The arm links a lamp's hinge to its head and leads the mains cord up to it. Datum is the centre of its rear end.

- The hinge grips it from below, 41 to 55 mm ahead of the datum, in a saddle for a 10 mm round.
- Its front end lies about 300 mm ahead and 115 mm up, parallel to the rear end. A swivel with an M10x1 female thread goes 10 mm onto it.
- A cord grip and its lock nut, also M10x1, take 10 mm of the rear end.
- A cord of 5.2 to 6.7 mm diameter enters at the rear and keeps its sheath for 50 mm. From there on its cores run in a 5 mm sleeve, drawn in after assembly.

The bending moment at the hinge is up to 3 N m. The lamp is used indoors; we build 3,000 a year.

Threads and saddle fix the outside at 10 mm, and the thickest cord needs more than 6.7 mm inside. A wall of 1.5 mm gives a 7 mm bore and leaves about 0.9 mm under the thread; a 1 mm wall would leave only 0.4 mm.

The tube is S355 steel. Its section modulus is 75 mm³, so 3 N m makes 40 MPa.

Two opposite bends of 52° bring the ends parallel, 301 mm apart and 115 mm in height. Both have a 95 mm radius, so one bending tool makes them, and the sleeve slides round easily.

The rear straight is 63 mm, which keeps saddle and sheath clear of the bend. The middle one is 53 mm and the front one 56 mm, for the bender's clamp. The tube is threaded for 11 mm at each end before bending, while it is still straight. The model doesn't have these threads yet; its ends are still plain outside.

A sharp edge at either end of the bore could cut the cord's sheath or the sleeve and make the arm live. Both edges are therefore rounded to a 0.5 mm radius after threading; that still leaves about 0.4 mm of the wall under the thread at the end face.

The model, in FreeCAD:

```python
"""Arm."""

import math

import FreeCAD as App
import Part
from FreeCAD import Vector

TUBE_D, TUBE_WALL, BEND_R, BEND_ANGLE = 10, 1.5, 95, 52
STRAIGHTS = (63, 53, 56)           # tail, upright, top
BORE_ROUND = 0.5                   # at both ends, to spare sheath and sleeve


def arm_path():
    """The S of the arm, from its tail along -y."""
    angle = math.radians(BEND_ANGLE)
    bend = Vector(0, -BEND_R * math.sin(angle), BEND_R * (1 - math.cos(angle)))
    half_bend = Vector(0, -BEND_R * math.sin(angle / 2), BEND_R * (1 - math.cos(angle / 2)))

    tail = Vector(0, 0, 0)
    p1 = tail + Vector(0, -STRAIGHTS[0], 0)
    p2 = p1 + bend
    p3 = p2 + Vector(0, -math.cos(angle), math.sin(angle)) * STRAIGHTS[1]
    p4 = p3 + bend
    top = p4 + Vector(0, -STRAIGHTS[2], 0)
    curves = (
        Part.LineSegment(tail, p1),
        Part.Arc(p1, p1 + half_bend, p2),
        Part.LineSegment(p2, p3),
        Part.Arc(p3, p4 - half_bend, p4),
        Part.LineSegment(p4, top),
    )
    return Part.Wire([curve.toShape() for curve in curves])


def sweep_circle(path, radius):
    """A round bar along the path."""
    circle = Part.Circle(Vector(0, 0, 0), Vector(0, -1, 0), radius)
    return path.makePipeShell([Part.Wire(circle.toShape())], True, False)


path = arm_path()
arm = sweep_circle(path, TUBE_D / 2).cut(sweep_circle(path, TUBE_D / 2 - TUBE_WALL))

# Round the bore's edge at both ends
ends = [face for face in arm.Faces if isinstance(face.Surface, Part.Plane)]
bore_edges = [
    edge
    for end in ends
    for wire in end.Wires
    if not wire.isSame(end.OuterWire)
    for edge in wire.Edges
]
arm = arm.makeFillet(BORE_ROUND, bore_edges)

result = arm
Part.show(result)
```
